- Cools a 19 × 19 mm chip of up to 6 W in a blade server. The chip's case may reach 95 °C.
- Air: up to 55 °C, about 3 m/s, always along one axis, called x here.
- A spring clip of 0.9 mm wire crosses over the chip's middle, square to the air. It has to bear 2 mm above the chip's top, and may shift by up to 0.8 mm along x.
- At each side the wire turns level into a leg along x, one leg each way, with 28.5 mm clear between them. The bends have a radius of 2 mm at the wire's middle.
- Free length along x: 55 mm about the chip's middle. Free height above the chip: 20 mm.
- Thermal tape joins it to the chip.
- Three are fitted in each blade, so 300,000 a year.

Since the air always comes the same way, straight fins along x will do, and that makes the part one extruded section: 6063 aluminium, sawn to 45 mm and black anodised. At 28 mm wide it just fits between the clip's legs.

The base is 2 mm thick, because the clip bears at that height. Eleven fins, 1 mm thick with 1.7 mm between, bring the sink to 8.5 mm high. A groove 4.2 mm wide is milled across the middle down to the base, which gives the 0.9 mm wire its seat and its play. For a straight wire 2.6 mm would do, but the wire's bends begin 12.7 mm from the middle, inside the outer fins. In a 2.6 mm groove they would meet the corners of these fins after a shift of only 0.14 mm, where 0.8 mm is needed. In the 4.2 mm groove the wire can shift by 0.9 mm.

Fins and channel floors offer about 6,500 mm². At a cautious 30 W/m²K, 6 W needs 6 / (30 × 0.0065) = 31 K. In air at 55 °C the base reaches about 86 °C, below the chip's 95 °C; the tape's own drop is still to be tested.

The model, in FreeCAD:

```python
"""Chip sink."""

import FreeCAD as App
import Part
from FreeCAD import Vector

CHIP_SINK = (45, 28, 2, 8.5)
CHIP_FINS, CHIP_FIN, CLIP_GROOVE = 11, 1, 4.2  # the groove clears the clip's bends

long, wide, base, high = CHIP_SINK
pitch = (wide - CHIP_FIN) / (CHIP_FINS - 1)

sink = Part.makeBox(long, wide, base, Vector(-long / 2, -wide / 2, 0))

fins = Part.makeCompound([
    Part.makeBox(long, CHIP_FIN, high - base, Vector(-long / 2, -wide / 2 + i * pitch, base))
    for i in range(CHIP_FINS)
])

groove = Part.makeBox(CLIP_GROOVE, 2 * wide, high - base, Vector(-CLIP_GROOVE / 2, -wide, base))

result = sink.multiFuse(fins.cut(groove).Solids).removeSplitter()
Part.show(result)
```
